- Carries the copper bars that join twelve stator coils into three phases and a star point.
- Datum: the tops of the coil insulators (z = 0) and the motor axis.
- Twelve posts, 2 mm across and 2.5 high, stand at 72.7 mm radius, every 30° from 15° off the vertical.
- A 1.25 mm coil tail rises beside each post, at 69.3 mm radius.
- Four bars, 1.21 x 3 mm on edge, curve at mean radii of 55, 58.2, 61.4 and 64.6 mm. Their undersides are at z = 2; their terminals rise to z = 9.5.
- Three leads, 2.6 mm across, leave upward at 9.5 and 2 mm left and 5.5 mm right of the centreline. Their pull must not reach the terminals.
- The housing's floor is at z = 12, with ribs down to z = 8 between the terminals.
- About 340 V between bars; about 130 °C; varnished.
- 12,000 a year.

The ring is moulded in PBT-GF30 V0, which bears the heat beside live copper. Its underside is flat and the mould parts there, so channels and clips all draw one way.

Each bar drops into its own channel, 1.41 mm wide for a 1.21 mm strip, against a stop that sets its angle. The walls between channels are 1.8 mm thick and stand 1 mm above the bars. A surface path from strip to strip is thus 1 + 1.8 + 1 = 3.8 mm. Beside a terminal, which rises past the wall, it is 2.8 mm. It is shortest between the terminals of the V and W leads, each 5.8 mm wide: they stand 1.6 mm apart along the wall, which leaves 2.4 mm slantwise across its top. The walls end at z = 6, 2 mm under the ribs.

Outside the channels the 2 mm floor runs on to 150 mm diameter. It has a 2.2 mm hole for each post and a 1.8 mm hole for each coil tail.

Three pairs of upright fingers, 2.6 mm apart at the floor, guide the leads. They reach z = 9.5, 2.5 mm below the housing's floor. Alone they don't take the leads' pull: their draft opens each gap to 2.76 mm at the top, and a 2.6 mm lead slides through. So before the varnish, each lead is bound with 0.8 mm polyester lacing cord, knotted tight round the lead, hard against the axis side of its fingers, and then tied round both fingers below the lead, where it can't slip off their tops. The knot, about 4.2 mm across, can't pass the gap. Neighbouring pairs stand 1.7 mm apart, which leaves room for the two cords, 1.6 mm together.

CAD program (CadQuery, mm):

```python
"""Connection ring."""

from math import asin, degrees
import cadquery as cq

TEETH = 12
TOOTH_ANGLES = [75 - k * 360 / TEETH for k in range(TEETH)]
PEG_Y = 72.7
POST_D = 2
RING_FLOOR, RING_H, RING_D, RING_WALL, TAIL_R, TAIL_HOLE = 2, 6, 150, 1.8, 69.3, 1.8
BAR_T, BAR_H, BAR_PLAY, BAR_END = 1.21, 3, 0.2, 5
BAR_R = {bar: 55 + 3.2 * k for k, bar in enumerate(("U", "V", "W", "star"))}
BAR_FROM = {"U": 110, "V": 180, "W": 180, "star": 0}  # each bar runs clockwise from behind this angle
FORK_H = 7.5
TAIL_SLOT = 1.3
LEAD_SLOT = 2
LEAD_D = 2.6
LEAD_X = {"U": -9.5, "V": -2, "W": 5.5}
CLIP_Y, CLIP_L, CLIP_T = 70.5, 5, 1.6  # the clips only guide the leads; lacing cord ties each lead to its clip, and takes its pull


def half_section(*points):
    """What a revolve about Z turns, from (diameter, z) points."""
    return cq.Workplane("XZ").polyline([(d / 2, z) for d, z in points]).close()


def coil_tails():
    """(angle, bar) of each coil's tail: two neighbouring coils of opposite hand are in series, and two such pairs in parallel make a phase."""
    return list(zip(TOOTH_ANGLES, [bar for pair in range(TEETH // 2) for bar in ("star", "UVW"[pair % 3])[::-1 if pair % 2 else 1]]))


def bar_forks(bar):
    """(angle, slot) of a bus bar's terminals, anticlockwise: one for each of its tails, and one for a phase's lead."""
    forks = [(angle, TAIL_SLOT) for angle, name in coil_tails() if name == bar]
    if bar in LEAD_X:
        forks.append((90 - degrees(asin(LEAD_X[bar] / BAR_R[bar])), LEAD_SLOT))
    return sorted(((angle - BAR_FROM[bar]) % -360 + BAR_FROM[bar], slot) for angle, slot in forks)


def bar_angles(bar):
    """Where a bus bar starts and ends, anticlockwise."""
    forks, past = bar_forks(bar), degrees(BAR_END / BAR_R[bar])
    return forks[0][0] - past, forks[-1][0] + past


def make_connection_ring():
    """Four channels for the bus bars, each with a stop; outside them, holes for the coils' tails and a clip for each lead."""
    channel, draft = BAR_T + BAR_PLAY, 0.1
    bore, rim = 2 * (min(BAR_R.values()) - RING_WALL) - channel, 2 * (max(BAR_R.values()) + RING_WALL) + channel
    ring = half_section(
        (bore, RING_FLOOR), (rim, RING_FLOOR), (rim - draft, RING_H), (bore + draft, RING_H)
    ).revolve(360, (0, 0, 0), (0, 1, 0))
    for r in BAR_R.values():
        ring = ring.cut(
            half_section(
                (2 * r - channel, RING_FLOOR),
                (2 * r + channel, RING_FLOOR),
                (2 * r + channel + draft, RING_H),
                (2 * r - channel - draft, RING_H),
            ).revolve(360, (0, 0, 0), (0, 1, 0))
        )

    for bar, r in BAR_R.items():
        stop = (
            cq.Workplane("XY", origin=(r, 0, RING_FLOOR))
            .rect(channel + RING_WALL / 2, RING_WALL)
            .extrude(BAR_H, taper=1)
            .rotate((0, 0, 0), (0, 0, 1), bar_angles(bar)[1] + degrees((RING_WALL / 2 + BAR_PLAY) / r))
        )
        ring = ring.union(stop)

    clips = (
        cq.Workplane("XY", origin=(0, 0, RING_FLOOR))
        .pushPoints([(x + side * (LEAD_D + CLIP_T) / 2, CLIP_Y) for x in LEAD_X.values() for side in (-1, 1)])
        .placeSketch(cq.Sketch().rect(CLIP_T, CLIP_L).vertices().fillet(0.5))
        .extrude(FORK_H, taper=0.6)
    )

    floor = (
        cq.Workplane("XY")
        .circle(RING_D / 2)
        .circle(bore / 2)
        .polarArray(PEG_Y, TOOTH_ANGLES[0], 360, TEETH)
        .circle((POST_D + 0.2) / 2)
        .polarArray(TAIL_R, TOOTH_ANGLES[0], 360, TEETH)
        .circle(TAIL_HOLE / 2)
        .extrude(RING_FLOOR)
    )
    return floor.union(ring).union(clips)


result = make_connection_ring()
```
